- Inner frame of a small humanoid's torso: holds battery and controller, anchors the limb leads, backs up three servos against knocks.
- Datum midway between the hip axes; x left, y back, z up, mm.
- Chest: bosses for 2.9 screws facing back at y 10.2, x ±41, z 25 and 82; floor at z 18.4, underside of the deck at z 86.
- Pack 35 × 78 × 18, 95 g: slides in from behind, rear end at y 46, underside z 20.4. It may swell by 3. Foam, 8 thick, at its front.
- Shoulder servos: x ±21 to ±61, y ±10, z 37.5 to 77.5; rear bosses reach x ±18.5 at z 67.5. Leads leave backward at x ±29, z 67.5.
- Neck servo: x ±10, y −34 to 6, z 46 to 86; its lead leaves at x −10, z 54. A boss under it, up to 10 across, reaches down to z 43.5 at y −4.
- Controller 108 × 42, z 43 to 85, front face y 16.5; 2.2 screws at x ±49, z 62 and x 27, −7.5, z 81.5. Servo plugs in a row at z 48; battery socket's pins at x 10 and 17, z 66.5.
- Leads: five a leg, down at x ±23, y 33; two an arm, out at y 0, z 33.
- 200 a year.

The pack fits low between the shoulder servos, so the frame is a 3 mm upright plate with a closed sleeve through it. The sleeve's 1.8 mm walls make it 40.2 mm wide in a 42 mm gap. Its floor bears the pack's whole length, while the roof ends under the controller and the walls at y 30, 16 mm short of the pack's end. Two fingers can take only the last 7 mm, since the ties of the leg leads stand 3.5 mm beside the pack as far back as y 38.7. Rails guide the pack's edges and leave 3 mm above its middle for swelling.

Two pillars fill the space between the neck servo and the shoulder servos' bosses, and a ledge stands under the neck servo. All stop 0.3 mm short, so they carry only when something is pushed.

Four standoffs carry the controller, and a rib backs the row where plugs are pressed in. The sleeve's roof begins to slope down at y 16 and so passes 0.3 mm below the controller's lower edge; if it began at the controller's front face, y 16.5, its edge would stand 0.2 mm in the way. Windows pass the servo leads. Four posts with a flat side take a cable tie each, so that a pull on a lead ends there.

It is a PETG print standing on the sleeve's floor; the supports inside the sleeve come out through the open end.

The part in CadQuery (millimetres):

```python
"""Torso frame."""

import math

import cadquery as cq

SERVO_W = 20
SERVO_H = 40
REAR_COVER = 5
SOCKET_H = 5.5
DISC_FACE = 25
HUB_D = 10
HUB_SEAT = 22.5
SMALL_PILOT = 1.9
LARGE_CLEAR = 3.3
SHOULDER_X, SHOULDER_Z, NECK_Y, NECK_Z = 85, 67.5, -4, 91
FIT = 0.2
SLIDE = 0.3
LEAD_IN = 0.7
SHOULDER_WEB = 19
BATTERY, BATTERY_Y, BATTERY_Z = (35, 78, 18), 7, 20.4  # 72 of cells and 6 of protection board; it lies lengthwise between the shoulder servos
PACK_PLAY, PACK_SWELL, SLEEVE_RAIL = 0.8, 2.2, 4  # on each side and under the rails that guide the pack's seamed edges; more room between them for its belly
SLEEVE_WALL, SLEEVE_END = 1.8, 30  # behind its end two fingers take the pack
PAD_GAP = 5.6
FRAME_SCREWS, FRAME_T, FRAME_W, FRAME_TOP = [(x, z) for x in (-41, 41) for z in (25, 82)], 3, 91, 85.7
WINGS = (104, 30, 65.5)  # on the torso frame: width, bottom, top
PILLAR, LEDGE_W = (5, 6), 16  # reach past the shoulder axis, half height
TIE_R = 4.5
TIE_W = 2.5
TIE_T = 1
LEG_TIE, ARM_TIE, TIE_POST_L = (26.5, 33.2, 31), (51, 18.5, 35), 10
LEG_TIE_FLAT, ARM_TIE_FLAT = 2, 1  # the post's flat, against which the leads lie, from the tie's middle
BOARD_AT = (0, 16.5, 64)
BOARD_SCREWS, STANDOFF_D, BOARD_RIB = [(-49, -2), (49, -2), (-27, 17.5), (7.5, 17.5)], 6, 1.8
BATTERY_SOCKET = (-13.5, 2.5)  # like the screws, from the board's middle, with x to the right as seen from behind
XT60_PITCH = 7.2
XT60_HOLE = 4.5
MIDDLE_FOOT = REAR_COVER - SERVO_H / 2
SOCKET_Z = MIDDLE_FOOT + SOCKET_H / 2
FRAME_Y, FRAME_FOOT = SERVO_W / 2 + FIT, BATTERY_Z - SLEEVE_WALL
PACK_FRONT, PACK_REAR, PACK_MIDDLE_Z = BATTERY_Y - BATTERY[1] / 2, BATTERY_Y + BATTERY[1] / 2, BATTERY_Z + BATTERY[2] / 2
SHOULDER_SEAT_X = SHOULDER_X - SHOULDER_WEB - DISC_FACE
NECK_SEAT_Z = NECK_Z - DISC_FACE
BOARD_SEAT = cq.Plane(origin=BOARD_AT, xDir=(-1, 0, 0), normal=(0, 1, 0))

# Carries the battery's sleeve, the controller and the ties. Its pillars take a knock on a shoulder, its ledge a push on the head
rear, servo_end = FRAME_Y + FRAME_T, SHOULDER_SEAT_X - SERVO_H / 2
inside, roof, end = BATTERY[0] / 2 + PACK_PLAY, BATTERY_Z + BATTERY[2] + PACK_PLAY + PACK_SWELL, PACK_FRONT - PAD_GAP
top = roof + SLEEVE_WALL


def block(x0, x1, y0, y1, z0, z1):
    corner = (min(x0, x1), min(y0, y1), min(z0, z1))
    return cq.Workplane("XY", origin=corner).box(abs(x1 - x0), abs(y1 - y0), abs(z1 - z0), centered=False)


def plate(x, z, width, height, radius):
    """A rounded rectangle around x, z, as thick as the frame and in its place."""
    return cq.Workplane("XZ", origin=(x, rear, z)).rect(width, height).extrude(FRAME_T).edges("|Y").fillet(radius)


def flatted(workplane, flat, reach):
    """A circle's outline from its flat to its far side at reach."""
    half = math.sqrt(reach**2 - flat**2)
    return workplane.moveTo(flat, -half).threePointArc((reach, 0), (flat, half)).close()


# a tie goes round each post and the leads on its flat
leg_flat = LEG_TIE[0] + LEG_TIE_FLAT
posts = (
    block(leg_flat, leg_flat + FRAME_T, rear, LEG_TIE[1], LEG_TIE[2] - TIE_POST_L / 2, LEG_TIE[2] + TIE_POST_L / 2)
    .cut(cq.Workplane("XY", origin=LEG_TIE).box(4 * TIE_R, 4 * TIE_R, TIE_W + 2 * SLIDE))
    .union(flatted(cq.Workplane("XY", origin=LEG_TIE), LEG_TIE_FLAT, TIE_R).extrude(TIE_POST_L / 2, both=True))
)
arm_groove_end = ARM_TIE[1] + TIE_W / 2 + SLIDE
for y, radius, length in ((rear, TIE_R, TIE_POST_L - 1), (arm_groove_end, TIE_R + TIE_T, 2 * TIE_T)):
    outline = flatted(cq.Workplane("XZ", origin=(ARM_TIE[0], y, ARM_TIE[2])), ARM_TIE_FLAT, -radius)
    posts = posts.union(outline.extrude(-min(length, arm_groove_end + 2 * TIE_T - y)))
posts = posts.mirror("YZ", union=True)

frame = plate(0, (FRAME_FOOT + FRAME_TOP) / 2, FRAME_W, FRAME_TOP - FRAME_FOOT, 3)
frame = frame.union(plate(0, (WINGS[1] + WINGS[2]) / 2, WINGS[0], WINGS[2] - WINGS[1], 1))
for s in (-1, 1):
    frame = frame.cut(plate(s * (servo_end + 8), SHOULDER_Z, 14, 14, 3))  # shoulder lead
    frame = frame.cut(plate(s * (SERVO_W / 2 + 5), NECK_SEAT_Z + SOCKET_Z, 9, 10, 2))  # neck lead, and air
frame = frame.cut(cq.Workplane("XZ", origin=(0, rear, 0)).pushPoints(FRAME_SCREWS).circle(LARGE_CLEAR / 2).extrude(FRAME_T))
for s in (-1, 1):
    frame = frame.union(block(s * (SERVO_W / 2 + SLIDE), s * (SHOULDER_SEAT_X - HUB_SEAT - SLIDE), -PILLAR[0], FRAME_Y, SHOULDER_Z - PILLAR[1], SHOULDER_Z + PILLAR[1]))
frame = frame.union(block(-LEDGE_W / 2, LEDGE_W / 2, NECK_Y + HUB_D / 2 + 0.5, FRAME_Y, roof, NECK_SEAT_Z - SERVO_H / 2 - SLIDE))

# walls and roof keep the pouch from the servos; the floor bears all its length
sleeve = (
    cq.Workplane("YZ")
    .polyline([
        (end - SLEEVE_WALL, FRAME_FOOT), (PACK_REAR, FRAME_FOOT), (PACK_REAR, BATTERY_Z), (SLEEVE_END, BATTERY_Z), (SLEEVE_END, PACK_MIDDLE_Z),
        (BOARD_AT[1] - 0.5, top), (end - SLEEVE_WALL, top),  # the slope begins early, to pass below the controller's edge
    ])
    .close()
    .extrude(inside + SLEEVE_WALL, both=True)
    .faces("<Y").edges().chamfer(LEAD_IN)
)
frame = frame.union(sleeve).cut(block(-inside, inside, end, PACK_REAR, BATTERY_Z, roof))
for x in (inside - SLEEVE_RAIL, -inside):
    frame = frame.union(
        cq.Workplane("YZ", origin=(x, 0, 0))
        .polyline([(end, roof - PACK_SWELL), (FRAME_Y, roof - PACK_SWELL), (BOARD_AT[1], roof), (end, roof)])
        .close()
        .extrude(SLEEVE_RAIL)
    )
lead_in = (  # lead-in for the pack
    cq.Workplane("XY", origin=(0, 0, BATTERY_Z))
    .polyline([(-inside, SLEEVE_END - 4), (inside, SLEEVE_END - 4), (inside + LEAD_IN, SLEEVE_END), (-inside - LEAD_IN, SLEEVE_END)])
    .close()
    .extrude(roof - BATTERY_Z)
)
frame = frame.cut(lead_in)
frame = frame.faces(">Y").edges(">Z").chamfer(LEAD_IN)

frame = frame.union(posts)
frame = frame.union(block(-WINGS[0] / 2, WINGS[0] / 2, rear, BOARD_AT[1], top, top + BOARD_RIB))  # under the row of sockets
frame = frame.union(cq.Workplane(BOARD_SEAT).pushPoints(BOARD_SCREWS).circle(STANDOFF_D / 2).extrude(rear - BOARD_AT[1]))
frame = frame.cut(cq.Workplane(BOARD_SEAT).pushPoints(BOARD_SCREWS).circle(SMALL_PILOT / 2).extrude(FRAME_Y - BOARD_AT[1]))
frame = frame.cut(  # room behind the battery socket's pins
    cq.Workplane(BOARD_SEAT)
    .workplane(offset=rear - BOARD_AT[1])
    .pushPoints([BATTERY_SOCKET])
    .slot2D(XT60_PITCH + XT60_HOLE + 2, XT60_HOLE + 2)
    .extrude(-1)
)

result = frame
```
